- Bottom sheet of a six-rotor drone's centre frame; 100 a year.
- Datum: centre; x right as seen from in front of the drone, y aft, mm.
- Six arm blocks stand on it, origins (±168,0) and (±111.6,±304.1), pointing outward along x and 58° off x. From each origin, u outward, v across: M4 at u -68 and -42, v ±18; 4 mm dowels at u -55, v ±18. Load 1.9 kN each, in plane. Their undersides turn down into hinges at u -20.8.
- M4: posts (±105,±65), (±105,±190); leg sockets (±124.5,±112.5), (±124.5,±145.5).
- 3 mm screws: (±55,±42), (±14,-243), (±73.5,-221), (±8,±295).
- Tabs of 3 mm sheet, 22.5 long: along y at (±137,±79), (±137,±185); along x at (±32.5,±283). Tabs 6 long, along x: (±99.5,±129).
- Grommets: 34 × 20 at (±40,-230); 22 at (0,-230); 12 at (0,162).

The arms load this sheet in its own plane, so a flat plate does the work and needs no ribs. I take 3 mm aluminium 7075-T6. If the two dowels of a block carried its whole 1.9 kN, they would press on 2 × 4 × 3 = 24 mm², which is 79 MPa.

A laser cuts the outline and openings in one pass. The dowels set the arms' directions, so their 4.1 mm holes are drilled in a jig instead. M4 screws get 4.5 mm holes.

The outline is 294 × 606 mm with its four corners cut off. The long edges stop at x = ±147, just before the arm blocks turn down into their hinges.

The slots for the long tabs are 3.5 mm wide with round ends. Their straight part is 23 mm long, so a square-cornered 22.5 mm tab drops in without filing.

CAD program (CadQuery, mm):

```python
"""Lower plate."""

import math
import cadquery as cq

ARM_Z = 667  # the plane of the arm tubes
REACH = 580  # from the fold's stop face to the rotor
SIDE_MOTOR = 748
CORNER_X, CORNER_Y, CORNER_HEADING = 419, 796, 58
ROTOR_PLACES = [  # x, y, heading of the arm; the first turns anticlockwise, the others alternate
    (SIDE_MOTOR, 0, 0), (CORNER_X, CORNER_Y, CORNER_HEADING), (-CORNER_X, CORNER_Y, 180 - CORNER_HEADING),
    (-SIDE_MOTOR, 0, 180), (-CORNER_X, -CORNER_Y, 180 + CORNER_HEADING), (CORNER_X, -CORNER_Y, -CORNER_HEADING),
]
CLEAR = {2.2: 2.6, 2.5: 2.9, 2.9: 3.4, 3: 3.4, 4: 4.5, 5: 5.5, 6: 6.6}
ROOT_HALF = 24
ROOT_SCREWS = [(x, y) for x in (-68, -42) for y in (-18, 18)]
ROOT_DOWELS = [(-55, -18), (-55, 18)]
DOWEL_HOLE = 4.1
PLATE_T = 3
LOWER_Z = ARM_Z - ROOT_HALF - PLATE_T
LOWER_CORNERS = [(73, 303), (147, 246)]
STANDOFF_X = 105
STANDOFFS = [(x, y) for x in (-STANDOFF_X, STANDOFF_X) for y in (-190, -65, 65, 190)]
SIDE_WEB, END_WEB = (137, 132, 212), (0, 283, 130)  # x, y of its middle, length
TAB = 24
TAB_PLAY = 0.5
BATTERY_LEADS, NOSE_LEADS = [(-40, -230), (40, -230)], (0, -230)  # ways through the lower plate
AERIAL_AT = (0, 162)
OVAL_GROMMET = (34, 20)
LEAD_GROMMET = 22
SMALL_GROMMET = 12
PDB_POSTS = [(x, y) for x in (-55, 55) for y in (-42, 42)]
LUG_Y = 295
LUG_SCREWS = [(-8, 0), (8, 0)]
TRAY_HALF = 96
NOSE_SCREWS = [(side * x, y) for x, y in ((14, -243), (73.5, -221)) for side in (-1, 1)]
SKID_X = 352
SKID_Z = 15
LEG_Y = 129
LEG_SPLAY = 20
LEG_TOP = (LOWER_Z - SKID_Z) / math.cos(math.radians(LEG_SPLAY))
LEG_SCREW_Y = 16.5


def both_sides(half):
    """The corners of a symmetric outline, from those of its right half."""
    return [*half, *[(-x, y) for x, y in reversed(half)]]


ARMS = [cq.Location((x, y, 0), (0, 0, heading)) * cq.Location((-REACH, 0, 0)) for x, y, heading in ROTOR_PLACES]


def spot(place, x, y):
    """Where a point of a placed piece lies."""
    return tuple(round(v, 3) for v in (place * cq.Location((x, y, 0))).toTuple()[0][:2])


FRAME_SCREWS = [spot(arm, x, y) for arm in ARMS for x, y in ROOT_SCREWS]
FRAME_DOWELS = [spot(arm, x, y) for arm in ARMS for x, y in ROOT_DOWELS]
LEG_SCREW_X = SKID_X - LEG_TOP * math.sin(math.radians(LEG_SPLAY))
LEG_SCREWS = [
    (i * LEG_SCREW_X, j * LEG_Y + y) for i in (-1, 1) for j in (-1, 1) for y in (-LEG_SCREW_Y, LEG_SCREW_Y)
]
LUG_PLACES = [(x, end * (LUG_Y + y)) for end in (-1, 1) for x, y in LUG_SCREWS]
SIDE_TABS = [
    (i * SIDE_WEB[0], j * SIDE_WEB[1] + side * SIDE_WEB[2] / 4) for i in (-1, 1) for j in (-1, 1) for side in (-1, 1)
]
END_TABS = [(END_WEB[0] + side * END_WEB[2] / 4, end * END_WEB[1]) for end in (-1, 1) for side in (-1, 1)]


def centre_plate(corners):
    """Outline, holes for the arm blocks' screws and dowels and for the posts, and slots for the long tabs."""
    (nose_x, nose_y), (side_x, side_y) = corners
    slot_width = PLATE_T + TAB_PLAY
    slot_length = TAB - 1 + slot_width
    return (
        cq.Workplane("XY")
        .polyline(both_sides([(nose_x, -nose_y), (side_x, -side_y), (side_x, side_y), (nose_x, nose_y)]))
        .close()
        .extrude(PLATE_T)
        .edges("|Z")
        .fillet(8)
        .faces(">Z")
        .workplane(origin=(0, 0, 0))
        .pushPoints(FRAME_SCREWS + STANDOFFS)
        .hole(CLEAR[4])
        .pushPoints(FRAME_DOWELS)
        .hole(DOWEL_HOLE)
        .pushPoints(SIDE_TABS)
        .slot2D(slot_length, slot_width, 90)
        .cutThruAll()
        .pushPoints(END_TABS)
        .slot2D(slot_length, slot_width)
        .cutThruAll()
    )


BULKHEAD_INSIDE, BULKHEAD_TAB = TRAY_HALF + TAB_PLAY, 6
BULKHEAD_TABS = [(i * (BULKHEAD_INSIDE + BULKHEAD_TAB / 2), j * LEG_Y) for i in (-1, 1) for j in (-1, 1)]

result = (
    centre_plate(LOWER_CORNERS)
    .faces(">Z")
    .workplane(origin=(0, 0, 0))
    .pushPoints(LEG_SCREWS)
    .hole(CLEAR[4])
    .pushPoints(PDB_POSTS + NOSE_SCREWS + LUG_PLACES)
    .hole(CLEAR[3])
    .pushPoints(BULKHEAD_TABS)
    .slot2D(BULKHEAD_TAB + 0.5 + PLATE_T + TAB_PLAY, PLATE_T + TAB_PLAY)
    .cutThruAll()
    .pushPoints(BATTERY_LEADS)
    .slot2D(*OVAL_GROMMET)
    .cutThruAll()
    .pushPoints([NOSE_LEADS])
    .hole(LEAD_GROMMET)
    .pushPoints([AERIAL_AT])
    .hole(SMALL_GROMMET)
)
```
